- Wanted: a replaceable running surface under a plastic cable chain, so that the chain does not scrape painted steel.
- The chain is 150 mm wide, of glass-filled nylon, and slides lengthwise at up to 1.5 m/s.
- The surface lies either on a flat tray or on a raised rail. The rail is 168 mm wide, with top corners rounded to 4 mm.
- Trays and rails follow each other every 1,333.3 mm; one piece covers one of them.
- The chain's underside is held 2 mm above the steel.
- Load: about 60 N per metre from chain and cables.
- Chips and coolant mist fall on it.
- 420 pieces a year, plus spares.

Chain and steel are 2 mm apart, so the strip is 2 mm sheet. It is 160 mm wide: 5 mm more than the chain on each side, and just the flat between the rail's rounded corners, so that no edge lifts over a bend. At 1,330 mm it leaves about 3 mm to the next piece, which keeps two strips from pushing each other up.

The pressure is tiny: 60 N over 1 m × 0.15 m is 400 Pa. Plain ABS sheet is therefore enough as a sacrificial layer. How long it lasts against glass-filled nylon with chips in between has to be tested.

It is bought as self-adhesive sheet and cut to a plain rectangle on a guillotine. A laser would melt the edges of ABS and give off poisonous fumes. No screw heads stand in the chain's way, and a worn strip is peeled off and replaced.

CAD program (CadQuery, mm):

```python
"""Glide strip."""

import cadquery as cq

GLIDE_WIDTH = 160
GLIDE_LENGTH = 1330
GLIDE_THICKNESS = 2

result = cq.Workplane("XY").box(
    GLIDE_WIDTH, GLIDE_LENGTH, GLIDE_THICKNESS, centered=(True, True, False)
)
```
